In a two-finger gripper only one finger is driven. This link carries the other finger and must mirror the driven one. Positions in mm in the gripper's plane, with the jaws parallel.

- It pivots at (44, 12) on a pin 3.94 across, whose head leaves 3.2 for the link.
- The finger hangs on an equal pin at (46.5, 40).
- The driven link pivots at (44, -12). It has three teeth centred on the line between the pivots: module 2, 12 to the full circle, 25 degree pressure angle.
- Both links swing from 23 degrees one way to 35 the other, in opposite senses and at equal speed.
- The driven link gives at most 0.1 N m.
- Dry, dusty air, no grease.
- Fifty a year.

The link is flat, so it is laser-cut from 3 mm 6061-T6 sheet, teeth included, and the two 4 mm pin holes are reamed. They are 28.1 mm apart. The 3 mm thickness leaves 0.2 mm of play under the pin heads, or 0.175 mm once the link is anodised.

Equal speeds and pivots 24 mm apart give the same 12-tooth circle as on the driven link. The swing is 58 degrees, about two tooth pitches of 30 degrees, so I cut four teeth and leave out the rest of the circle. With four, a gap lies on the line between the pivots and takes the driven link's middle tooth.

The most force at the teeth is 0.1 / (0.012 x cos 25°) = 9.2 N, which the metal bears easily. Its bare surface is not good enough: the driven link is 6061-T6 too, and dry aluminium galls on itself, so bare teeth would score. I therefore have this link hard-anodised after reaming, 0.025 mm thick, and ask the driven link's designer for the same layer there, with its press-fitted bore masked. The layer narrows this link's holes by about 0.025 mm, which leaves 0.035 mm of play on the pins. Thinning the teeth by 0.2 mm on each link, of which the layer takes back 0.025 mm, keeps cut edges and dust from jamming the mesh. The arm of the link is 9 mm wide, and a boss of 14 mm surrounds the pivot.

CAD program (build123d, mm):

```python
"""Idle sector, with its pivot at the origin and the finger's pin hole on +x. Sizes are those before hard anodising, 0.025 thick."""

import math
from build123d import *

SECTOR_PIVOT = (44, 12)
FINGER_PIVOT = (46.5, 40)
SECTOR_MODULE, SECTOR_TEETH, SECTOR_PRESSURE, SECTOR_BACKLASH = 2, 12, 25, 0.2
SECTOR_W = 9
LINK_T = 3
LINK_PIN_D = 4
SECTOR_BOSS = 14


def polar(radius, angle, centre=(0, 0)):
    return centre[0] + radius * math.cos(math.radians(angle)), centre[1] + radius * math.sin(math.radians(angle))


def heading(a, b):
    return math.degrees(math.atan2(b[1] - a[1], b[0] - a[0]))


def involute_outline(module, teeth, shift=0.0, backlash=0.0, pressure=20):
    """A spur gear's outline, with a tooth centred on +x."""
    pitch_r, alpha = module * teeth / 2, math.radians(pressure)
    base_r, tip_r, root_r = pitch_r * math.cos(alpha), pitch_r + module * (1 + shift), pitch_r - module * (1.25 - shift)
    half_tooth = (module * (math.pi / 2 + 2 * shift * math.tan(alpha)) - backlash) / (2 * pitch_r) + math.tan(alpha) - alpha

    def flank(radius, tooth, side):
        roll = math.acos(min(base_r / radius, 1))
        return polar(radius, 360 * tooth / teeth + side * math.degrees(half_tooth - math.tan(roll) + roll))

    start_r = max(base_r, root_r)
    radii = [start_r + (tip_r - start_r) * share for share in (0, 0.1, 0.35, 0.65, 1)]
    with BuildSketch() as outline:
        with BuildLine():
            for tooth in range(teeth):
                for side in (-1, 1):
                    Spline([flank(radius, tooth, side) for radius in radii])
                    if root_r < base_r:
                        Line(flank(root_r, tooth, side), flank(base_r, tooth, side))
                RadiusArc(flank(tip_r, tooth, -1), flank(tip_r, tooth, 1), -tip_r)
                RadiusArc(flank(root_r, tooth, 1), flank(root_r, tooth + 1, -1), -root_r)
        make_face()
    return outline.sketch


SECTOR_L = math.dist(SECTOR_PIVOT, FINGER_PIVOT)


def sector_link(teeth_at, count):
    """A link along +x with count teeth about the direction teeth_at."""
    pitch = 360 / SECTOR_TEETH
    first = teeth_at - pitch * (count - 1) / 2
    with BuildPart() as link:
        with BuildSketch():
            add(involute_outline(SECTOR_MODULE, SECTOR_TEETH, 0, SECTOR_BACKLASH, SECTOR_PRESSURE), rotation=first)
            Polygon((0, 0), *[polar(SECTOR_L, first + pitch * (tooth - 0.5)) for tooth in range(count + 1)], align=None, mode=Mode.INTERSECT)
            Circle(SECTOR_BOSS / 2)
            SlotCenterPoint((SECTOR_L / 2, 0), (SECTOR_L, 0), SECTOR_W)
            with Locations((SECTOR_L, 0)):
                Circle(LINK_PIN_D / 2, mode=Mode.SUBTRACT)
        extrude(amount=LINK_T)
    return link.part


SECTOR_POSE = heading(SECTOR_PIVOT, FINGER_PIVOT)

with BuildPart() as link:
    add(sector_link(-90 - SECTOR_POSE, 4))
    Hole(LINK_PIN_D / 2)

result = link.part
```
